This sleeve is the grip-and-release control of a stone lifter. A wet, gritty hand slides it 14 mm along a fixed stem of 25.9 diameter.

Positions are from the left stop, where it rests at "off".

- Tank holes: at 22.5, in a shallow groove from 19.5 to 25.5.
- Pad holes: at 42.2, in a groove from 38.2 to 46.2 with 2 mm ramps.
- The 25.9 ends at 53.5. From there the stem tapers to 24.3 at 55.5, and beyond that it is 25.5 at most, in open air.
- Seals: O-rings 25.5 x 2.5, carried by the sleeve.
- Catch: a split ring of 1.6 wire, carried at 57. It opens to 28.7 outside and passes its crest after 12 of travel.

"Off" shuts the tank and vents the pads; "on" joins them. The tank must never meet the air, and the pads may join it only once the catch is over. Vacuum reaches 80 kPa; release should take about 80 N. Make 300 a year.

Three O-rings do the switching, placed by the stem's grooves. At "off" they sit at 4.5, 26.5 and 37.5: the first two enclose the tank's holes, and the third leaves the pads open to the air on its right.

Pushed right, the third ring reaches the middle of the pad groove's far ramp at 45.2 - 37.5 = 7.7 and shuts the vent. The second reaches the near ramp's middle at 39.2 - 26.5 = 12.7 and joins tank and pads, after the catch.

The sleeve is turned from 6061 and anodised against slurry. Ring grooves of 30.1 squeeze the 2.5 cord to 2.1. Between the first two rings the bore opens to 30, and to 27 at the lip beside the second, so air can pass under it. A 28 relief right of the third ring vents the pads.

The catch's groove is 29.2, which leaves the wire room to open. Outside, 45 diameter and 62 length give the hand a hold.

The model, in FreeCAD:

```python
"""Valve sleeve."""

import FreeCAD as App
import Part
from FreeCAD import Vector

RIGHT = Vector(1, 0, 0)
PIPE_D = 26
SLEEVE_L = 62
SLEEVE_D = 45
SLEEVE_RINGS = (4.5, 26.5, 37.5)
SLEEVE_GROOVE, SLEEVE_LIP = (PIPE_D + 4.1, 3.4), (PIPE_D + 1, 1.5)  # diameter and width; the air passes under the lip left of the middle ring
DETENT_X = 57
DETENT_GROOVE = (29.2, 1.8)


def rod(x, diameter, length):
    """A cylinder on the sleeve's axis, from x to the right."""
    return Part.makeCylinder(diameter / 2, length, Vector(x, 0, 0), RIGHT)


def make_valve_sleeve():
    """The left O-ring shuts the tank in, the middle one parts it from the pads, and the right one parts the pads from the vent at the open end.

    Pushed right, the sleeve shuts the vent at 7.7 and takes the detent over its crest at 12. Only at 12.7 does it join the pads to the tank,
    so nothing grips until the catch is in, and in no place is the tank open to the vent.
    """
    (first, middle, last), (gland, width), (lip, lip_width) = SLEEVE_RINGS, SLEEVE_GROOVE, SLEEVE_LIP
    detent, detent_width = DETENT_GROOVE
    lip_x = middle - width / 2 - lip_width

    part = rod(0, SLEEVE_D, SLEEVE_L)
    part = part.makeChamfer(1.5, [e for e in part.Edges if isinstance(e.Curve, Part.Circle)])
    part = part.cut(rod(0, PIPE_D, SLEEVE_L))
    for x in SLEEVE_RINGS:
        part = part.cut(rod(x - width / 2, gland, width))
    part = part.cut(rod(lip_x, lip, middle - lip_x))
    part = part.cut(rod(first + 4, PIPE_D + 4, lip_x - first - 4))
    part = part.cut(rod(last + 4, PIPE_D + 2, DETENT_X - last - 7))
    part = part.cut(rod(DETENT_X - detent_width / 2, detent, detent_width))
    return part


result = make_valve_sleeve()
Part.show(result)
```
